At launch a catapult trolley pushes a drone forward by two pads on its tail, each 22 mm square and facing rearward, with their middles 63.5 mm to each side of the middle line and 54 mm above the trolley plate; this part carries the push, up to 370 N per pad, and must let the drone fly off forward. It is fixed to four M5 threads in the plate, 46 mm to each side of the middle and 9 and 41 mm ahead of the pads' faces. The drone's seat lies above that area, 39 mm over the plate at the pads and 34 mm at 50 mm ahead of them, and the space between the pads must stay open for a propeller, which passes folded; 100 are needed a year, for outdoor use.

The threads lie ahead of the pads but the push must come from behind them, so each side needs an arm that passes under the tail and rises behind it. One sheet does this: a base with two fins bent up, laser cut from 4 mm aluminium 5052-H32 and anodised. The inside bend radius is 4 mm, which this alloy takes well.

The fins stand 131 mm apart over their outer faces, so they meet the pads' middles and leave the propeller's space open. Their front edges are 34 mm high, against 22 mm of pad. Ahead of the pads they stay at most about 37 mm above the plate, under the seat.

The narrowest place is the 18.5 mm neck where the fin turns upward: 370 N × 27 mm / 228 mm³ = 44 MPa. The base, 50 mm long, works harder as it twists between fin and screws: 3 × 370 × 52 / (50 × 4²) = 72 MPa, against about 110 MPa in shear.

The model, in CadQuery:

```python
"""Pusher. Its two fins stand behind the aircraft's launch pads.

y runs forward and z up: the pads' faces lie at y = 74, and the top of the trolley plate at z = 13.
"""

import cadquery as cq

TROLLEY_Z = 7
TROLLEY_T = 6
PUSHER_X, PUSHER_T, PUSHER_Y, PUSHER_HOLES = 65.5, 4, (74, 124), [(x, y) for x in (-46, 46) for y in (83, 115)]
FIN, FIN_R = [(124, 34), (74, 48), (74, 82), (66, 84), (24, 64), (24, 54), (74, 27)], 3
CLEAR = {2: 2.4, 3: 3.4, 4: 4.5, 5: 5.5, 6: 6.6, 8: 9}
TROLLEY_TOP = TROLLEY_Z + TROLLEY_T

t, base = PUSHER_T, TROLLEY_TOP


def trough(x, z, radius):
    """A block from z up to 100, 2 * x wide, with its two lower long edges rounded."""
    return (
        cq.Workplane("XY", origin=(0, 0, z))
        .box(2 * x, 150, 100 - z, centered=(True, False, False))
        .edges("|Y")
        .edges("<Z")
        .fillet(radius)
    )


channel = trough(PUSHER_X, base, 2 * t).cut(trough(PUSHER_X - t, base + t, t))

side = (
    cq.Workplane("YZ", origin=(-PUSHER_X - 1, 0, 0))
    .polyline([(PUSHER_Y[0], 0), (PUSHER_Y[1], 0), *FIN])
    .close()
    .extrude(2 * (PUSHER_X + 1))
    .edges("|X and (not <Z)")
    .fillet(FIN_R)
)

pusher = (
    channel.intersect(side)
    .copyWorkplane(cq.Workplane("XY", origin=(0, 0, base + t)))
    .pushPoints(PUSHER_HOLES)
    .hole(CLEAR[5], t)
)

result = pusher
```
